A taping unit presses two adhesive tapes on to the leads of resistors and diodes as they pass over a wheel. The pressing is done by two rubber tyres on a free-running core, which is the part wanted. Distances are from the tape's centre line.

- The tyres are 6 mm wide, with a 62 mm bore when free, and measure 76 mm across when fitted. They run centred 24 mm either side.
- The wheel below is 152 mm across, and the tyres press on it with about 20 N.
- Two notched steel wheels, 157 mm across, turn with it between the tyres and carry the leads. They stand from 19 to 21 mm either side.
- Between the tyres, bodies up to 5 mm across pass with their axes 76.4 mm from the wheel's centre. Nothing may touch them.
- Axle: a fixed screw with a plain 12 mm shoulder, from an arm's face at 32 mm on one side to the screw's head at 28 mm on the other.
- Tape speed 36 mm/s, with no oil near the adhesive.
- 24 a year.

Without oil, the core must run dry on a steel axle. Acetal does that at this load: 20 N on a 12 mm bore nearly 60 mm long is 0.03 MPa. So the core is its own bearing, turned in one piece and reamed to 12.1 mm.

The tyre seats are 64 mm, which stretches the 62 mm tyres by 3% and grips them. Between the seats the core rises to 68 mm, so the tyres rest against shoulders at 21.5 mm and keep their lanes.

That middle may not rise further. The axes of wheel and roller are 76 + 38 = 114 mm apart. The core's 34 mm radius leaves 80 mm from the wheel's centre, and the largest body reaches 76.4 + 2.5 = 78.9 mm. The gap is 1.1 mm.

On the arm's side a 24 mm nose, 4.1 mm long, spaces the roller from the arm. The whole length is 59.7 mm, which leaves 0.3 mm of end play on the shoulder.

The shoulders' place keeps the tyres off the notched wheels. These stand 2.5 mm above the rim on which the tyres press, and their outer faces are at 21 mm. Shoulders at 21 mm would set the tyres flush with them, and the end play would let the teeth up to 0.2 mm into the rubber. Shoulders at 21.5 mm either side leave at least 0.3 mm. The tyres then run centred at 24.5 mm, still on their seats, and cover 5.5 mm of each 6 mm tape. That misses the 24 mm asked by 0.5 mm. But 6 mm tyres centred at 24 mm always start at 21 mm, flush with the notched wheels, so the new position must be agreed before the core is made.

CAD program (CadQuery, mm):

```python
"""Roller core."""

import cadquery as cq

LINE_Y = -92  # the tape's centre line, counted like ARM_Y from the machine's frame; the core has its z = 0 there
TAPE_OUT = 42
TAPE_WIDE = 6
LEAD_IN = 0.5
ARM_Y = (-136, -124)

TYRE_SEAT = 64
TYRE_GAP = 0.5  # keeps the tyres off the notched wheels, whose outer faces stand at TAPE_OUT / 2

start, inner, outer = ARM_Y[1] - LINE_Y + 0.1, TAPE_OUT / 2 + TYRE_GAP, TAPE_OUT / 2 + TAPE_WIDE

hub = cq.Workplane("XY").circle(24 / 2).extrude(start).faces("<Z").edges().chamfer(LEAD_IN)
seats = cq.Workplane("XY").circle(TYRE_SEAT / 2).extrude(outer + 0.8, both=True).faces("<Z or >Z").edges().chamfer(LEAD_IN)
collar = cq.Workplane("XY").circle((TYRE_SEAT + 4) / 2).extrude(inner, both=True).faces("<Z or >Z").edges().chamfer(LEAD_IN)

result = (
    seats.union(collar)
    .union(hub)
    .faces(">Z")
    .workplane(origin=(0, 0, 0))
    .hole(12.1)
    .edges(cq.selectors.RadiusNthSelector(0))
    .chamfer(LEAD_IN)
)
```
